Ahead of each stern thruster of our underwater drone is a hollow neck where trapped water adds nothing. Fill it with lift that bears 10 bar.

All distances run forward from the duct's exit, with heights from the neck's axis. The neck's inside radius is 14.5 up to 76.2 mm, then widens evenly to 20.3 at 104.2 mm. The motor mount ends at 66 mm, and a cable fitting begins at 101.2 mm. A 3.2 mm motor lead runs through, from 10 mm below the axis at 61 mm up to the axis at 91 mm.

The neck splits at axis height. The lower half is in place with the lead when the float goes in from above, and the float must lift out again without unplugging anything. Each half has a rib on the centre plane, 1.4 mm wide, from 97 to 101.5 mm, whose tip is 15.5 mm from the axis. We need 10,000 a year.

The shape is a cone with a slot, which sheet can't give, so the float is foamed in a mould that parts at the large end. Rigid polyurethane of 200 kg/m³ is chosen to bear the depth.

It runs from 67.5 to 100 mm and stays 0.4 to 0.1 mm off the neck's straight wall and 0.06 mm off its cone: radius 14.1 at the small end, 14.4 where the cone starts, about 19.4 at the large end. That leaves 1.5 mm to the motor mount and 1.2 mm to the cable fitting.

A slot, 5 mm wide at the large end and drafted by 1.5°, is open at the bottom and reaches past the axis. The float therefore drops astride the lead and lifts straight off. A notch at the top takes the upper rib with 0.3 mm of play, which stops the float from turning or moving forward. The cone stops it aft, so it needs no glue.

About 23 cm³ remains, which lifts 23 x 0.8 = 18 g.

The model, in FreeCAD:

```python
"""Neck float. Fills a neck, astride the motor's lead, and lifts straight off it; z runs forward from its small end, and y runs down."""

import math
import FreeCAD as App
import Part
from FreeCAD import Vector

WALL = 2
DRAFT = 0.6
NECK_R = 16.5
NECK_CONE = 76
NECK_ROOT = (22.3, 104)
RIB = 1.4
LEAD_W = 5
NECK_FLOAT = (67.5, 100)
FLOAT_GAP = 0.3
FLOAT_PLAY = 0.1
FLOAT_DRAFT = 1.5
NECK_STOP_YS, NECK_STOP_RS, NOTCH_DRAFT = (97, 101.5), (15.5, 20.3), 4  # the rib that stops and clocks a neck float: its ends, its tip and root, and the draft of its notch


def tan(angle):
    return math.tan(math.radians(angle))


def rounded_rectangle(length, width, radius, z):
    """A wire centred on the z axis, with its length along x."""
    x, y = length / 2, width / 2
    k = radius * (1 - math.sqrt(0.5))
    return Part.Wire([
        Part.makeLine(Vector(radius - x, -y, z), Vector(x - radius, -y, z)),
        Part.Arc(Vector(x - radius, -y, z), Vector(x - k, k - y, z), Vector(x, radius - y, z)).toShape(),
        Part.makeLine(Vector(x, radius - y, z), Vector(x, y - radius, z)),
        Part.Arc(Vector(x, y - radius, z), Vector(x - k, y - k, z), Vector(x - radius, y, z)).toShape(),
        Part.makeLine(Vector(x - radius, y, z), Vector(radius - x, y, z)),
        Part.Arc(Vector(radius - x, y, z), Vector(k - x, y - k, z), Vector(-x, y - radius, z)).toShape(),
        Part.makeLine(Vector(-x, y - radius, z), Vector(-x, radius - y, z)),
        Part.Arc(Vector(-x, radius - y, z), Vector(k - x, k - y, z), Vector(radius - x, -y, z)).toShape(),
    ])


def rib(start, end, width, tip, root, draft=DRAFT):
    """An upright rib between two points, as wide as given at its tip."""
    start, end = Vector(*start, 0), Vector(*end, 0)
    run, grow = end - start, 2 * abs(root - tip) * tan(draft)
    corner = 0.7 * min(width, 2)
    part = Part.makeLoft([
        rounded_rectangle(run.Length + grow, width + grow, (corner + grow) / 2, root),
        rounded_rectangle(run.Length, width, corner / 2, tip),
    ], True, True)
    part.Placement = App.Placement((start + end) * 0.5, App.Rotation(Vector(0, 0, 1), math.degrees(math.atan2(run.y, run.x))))
    return part


def neck_notch():
    """Takes the upper shell's stop."""
    aft, fore = NECK_FLOAT
    return rib((0, FLOAT_GAP - NECK_STOP_RS[0]), (0, -2 * NECK_R), RIB + 2 * FLOAT_GAP, NECK_STOP_YS[0] - FLOAT_GAP - aft, fore - aft + 1, NOTCH_DRAFT)


aft, fore = NECK_FLOAT
small, flare = NECK_R - WALL - FLOAT_PLAY, (NECK_ROOT[0] - NECK_R) / (NECK_ROOT[1] - NECK_CONE)
plug = Part.makeCone(small - 0.3, small, NECK_CONE - aft)
plug = plug.fuse(Part.makeCone(small, small + flare * (fore - NECK_CONE), fore - NECK_CONE, Vector(0, 0, NECK_CONE - aft))).removeSplitter()
plug = plug.cut(rib((0, -LEAD_W / 2), (0, 2 * NECK_R), LEAD_W, fore - aft + 1, -1, FLOAT_DRAFT))
plug = plug.cut(neck_notch())

result = plug.removeSplitter()
Part.show(result)
```
